- Closes an opening in the lid of a rig's electrical box, and carries a methane monitor and the start button.
- Datum: the opening's middle. It is 214 (x) by 140 (y), in 3 mm sheet.
- The lid has holes for M8 screws at (-134, -110), (-60, 90), (136, 76), (136, -85) and (-12, -95), and for an M6 at (280, -106).
- Monitor: middle at (24, 6), foot 140 square, four M6 screws on a 124 square, cable gland 29.6 across below. Its sensor head reaches y = 114.
- Start button: M22 × 1.5 barrel at (-80, 26), with a legend plate 30 × 90.
- Both are screwed in from above, with no nuts to hold beneath.
- Wet, with falling stones. 80 a year.

Monitor and button are to be screwed in from above, so the plate itself must hold their threads. I laser-cut it from 6 mm S235: that gives six turns for the monitor's M6 screws and four for the button's M22 × 1.5. The lid's 3 mm sheet would give half. The threads are cut in a jig, and the plate is painted.

The main field is 268 wide and reaches y = 116, just past the monitor's sensor head. It overlaps the opening by at least 24 on every side, so water has to creep under it to get in.

Three of the five M8 holes fall at or near the edge. There I add round ears, 32 across, instead of widening the whole plate. A tongue 16 wide runs out to the M6 screw. A 30 mm hole lets the monitor's gland through.

The start button stands with its 38 mm head up, and if it is bare, a falling stone can press it and start the motor. So the plate has two more M6 threads, at (-120, 6) and (-120, 46), for a bent hood of 6 mm steel, 60 wide, that covers the whole head and leaves 50 above it for a gloved hand. The hood is a piece of its own, which I ask of the box's designer; the button isn't to be used without it. The hood's screws are 12 long, on washers of 1.6. They grip four turns and end 1.6 above the lid, so that they can't push the plate off it.

The part in CadQuery (millimetres):

```python
"""Near hatch. The opening's middle lies at (-32, -1052) here, and z = 0 is the face on the lid."""

import cadquery as cq

NEAR_HATCH_SCREWS, HATCH_EAR = [(-166, -1162), (-92, -962), (104, -976), (104, -1137), (-44, -1147)], 32
HATCH_STRIP, STRIP_SCREW = 16, (248, -1158)
MONITOR_AT = (-8, -1046)
MONITOR_HOLES = (124, 124)
MONITOR_GLAND = (30, 25)
START_AT = (-112, -1026)
HOOD_SCREWS = [(-152, -1046), (-152, -1006)]  # the hood keeps falling stones off the start button
HATCH_T = 6
CLEAR = {3: 3.4, 5: 5.5, 6: 6.6, 8: 9, 10: 11, 12: 13.5, 16: 17.5, 20: 22}
SIDES = (-1, 1)


def corners(w, h, at=(0, 0)):
    return [(at[0] + a * w / 2, at[1] + b * h / 2) for a in SIDES for b in SIDES]


plate = (
    cq.Workplane("XY")
    .polyline([(-169, -1150), (-82, -1150), (-82, -1166), (99, -1166), (99, -936), (-169, -936)])
    .close()
    .extrude(HATCH_T)
    .edges("|Z and >Y")
    .fillet(12)
    .edges(cq.selectors.NearestToPointSelector((-82, -1166, HATCH_T / 2)))
    .fillet(6)
)
ears = (
    cq.Workplane("XY")
    .pushPoints([NEAR_HATCH_SCREWS[0], *NEAR_HATCH_SCREWS[2:4]])
    .circle(HATCH_EAR / 2)
    .extrude(HATCH_T)
)
strip = (
    cq.Workplane("XY")
    .pushPoints([(STRIP_SCREW[0] - 80, STRIP_SCREW[1])])
    .slot2D(160 + HATCH_STRIP, HATCH_STRIP)
    .extrude(HATCH_T)
)

hatch = (
    plate.union(ears)
    .union(strip)
    .faces(">Z")
    .workplane(origin=(0, 0, 0))
    .pushPoints([STRIP_SCREW])
    .hole(CLEAR[6])
    .pushPoints(NEAR_HATCH_SCREWS)
    .hole(CLEAR[8])
    .pushPoints(corners(*MONITOR_HOLES, MONITOR_AT))
    .hole(6)
    .pushPoints([START_AT])
    .hole(22)  # M22 x 1.5
    .pushPoints(HOOD_SCREWS)
    .hole(6)  # M6
    .pushPoints([MONITOR_AT])
    .hole(MONITOR_GLAND[0])
)

result = hatch
```
